This piece carries red light from its four outer edges inward and lets it out evenly through its front: within ±10% of the mean, in 5 mm spots away from the edges.

All sizes are from the lamp's centre. It lies in an aluminium seat 198.5 mm square with 8 mm corner radii, on a white film, and its front must come flush with a rim 8 mm above that film, within 0.2 mm. Allow for 30 K of warming. LEDs face each edge from about 0.4 mm away, at 5.5 mm pitch, over the middle 170 mm of each side. A camera looks through an opening 122 mm across flats with 18 mm corner chamfers. Bonding tapes cover the 2 mm next to the opening, front and back, and an opaque tape covers the front's outer 3 mm. Keep it light, since it hangs face down. We build 200 a year and won't pay for a mould.

Clear acrylic sheet of 8 mm, bought to within 0.2 mm, matches the rim and weighs 237 g; glass would be twice that. At 198 mm square it has 0.5 mm of room, and over 30 K it outgrows the aluminium by 0.28 mm.

One laser set-up cuts the outline and marks the scattering grooves, 0.15 mm wide and 0.3 mm deep, all on the back. Annealing then relieves the cut edges.

Twenty-two loops start 1.5 mm from the edge, under the opaque tape. Their pitch closes from 1.8 to 1.4 mm, since the light thins toward the opening. The last loop stays 1 mm clear of the bonding tape. The loops change from nearly square to the opening's octagon, which spreads them to 2.3 to 3 mm across the corners. Short grooves fill those gaps: five in each of the outer four, beyond the ends of the LED rows, and one in each of the rest. Every fourth gap also has an 80 mm groove along each flat, where one LED row works alone. Evenness has to be mapped on the first piece.

The part in CadQuery (millimetres):

```python
"""Light guide. Grooves on top, as it is cut; it goes into the housing with them down."""

from math import sqrt
import cadquery as cq

OPENING, OPENING_CHAMFER = 122, 18  # the camera's window, through every layer
OPENING_R = 3.5  # its corners take an end mill
GUIDE_T = 8
GUIDE, GUIDE_R = 198, 8  # it lies under all the lit field; the wires pass its round corners
GROOVES, GROOVE_W, GROOVE_DEPTH = 22, 0.15, 0.3  # loops that scatter the light forward
GROOVE_MARGIN, GROOVE_PITCH, GROOVE_TAPER = 1.5, 1.8, 0.02  # the pitch closes from the LEDs toward the window
TIP_GAPS, TIP_GROOVES = 4, 5  # each gap between loops has a groove across the corner, those past the last LEDs more
SIDE_GROOVE_L, SIDE_GROOVE_EVERY = 80, 4  # along the window's flats, which one board lights alone


def octagon(width, corner):
    """Points of a square with chamfered corners."""
    h = width / 2
    a = h - corner
    return [(h, a), (a, h), (-a, h), (-h, a), (-h, -a), (-a, -h), (a, -h), (h, -a)]


def window():
    return (
        cq.Workplane("XY")
        .polyline(octagon(OPENING, OPENING_CHAMFER))
        .close()
        .extrude(GUIDE_T)
        .edges("|Z")
        .fillet(OPENING_R)
    )


def groove_loop(i):
    """Width across flats and corner chamfer of a loop, counted from the LEDs toward the window."""
    width = GUIDE - 2 * (GROOVE_MARGIN + i * (GROOVE_PITCH - i * GROOVE_TAPER / 2))
    return width, OPENING_CHAMFER - (OPENING_CHAMFER - GUIDE_R / 2) * (width - OPENING) / (GUIDE - OPENING)


def short_grooves():
    """Distance from the centre, first angle and length of the straight grooves between the loops, four of each."""
    for gap in range(0, GROOVES - 1, SIDE_GROOVE_EVERY):
        yield groove_loop(gap + 0.5)[0] / 2, 0, SIDE_GROOVE_L
    for gap in range(GROOVES - 1):
        count = TIP_GROOVES if gap < TIP_GAPS else 1
        for n in range(1, count + 1):
            width, corner = groove_loop(gap + n / (count + 1))
            yield (width - corner) / sqrt(2), 45, corner * sqrt(2)


guide = (
    cq.Workplane("XY")
    .rect(GUIDE, GUIDE)
    .extrude(GUIDE_T)
    .edges("|Z")
    .fillet(GUIDE_R)
    .cut(window())
)

grooves = cq.Workplane("XY")
for width, corner in map(groove_loop, range(GROOVES)):
    grooves.add(
        cq.Workplane("XY", origin=(0, 0, GUIDE_T))
        .polyline(octagon(width + GROOVE_W, corner))
        .close()
        .polyline(octagon(width - GROOVE_W, corner - (2 - sqrt(2)) * GROOVE_W))
        .close()
        .extrude(-GROOVE_DEPTH)
    )
for distance, angle, length in short_grooves():
    grooves.add(
        cq.Workplane("XY", origin=(0, 0, GUIDE_T))
        .polarArray(distance, angle, 360, 4)
        .rect(GROOVE_W, length)
        .extrude(-GROOVE_DEPTH)
    )

result = guide.cut(grooves)
```
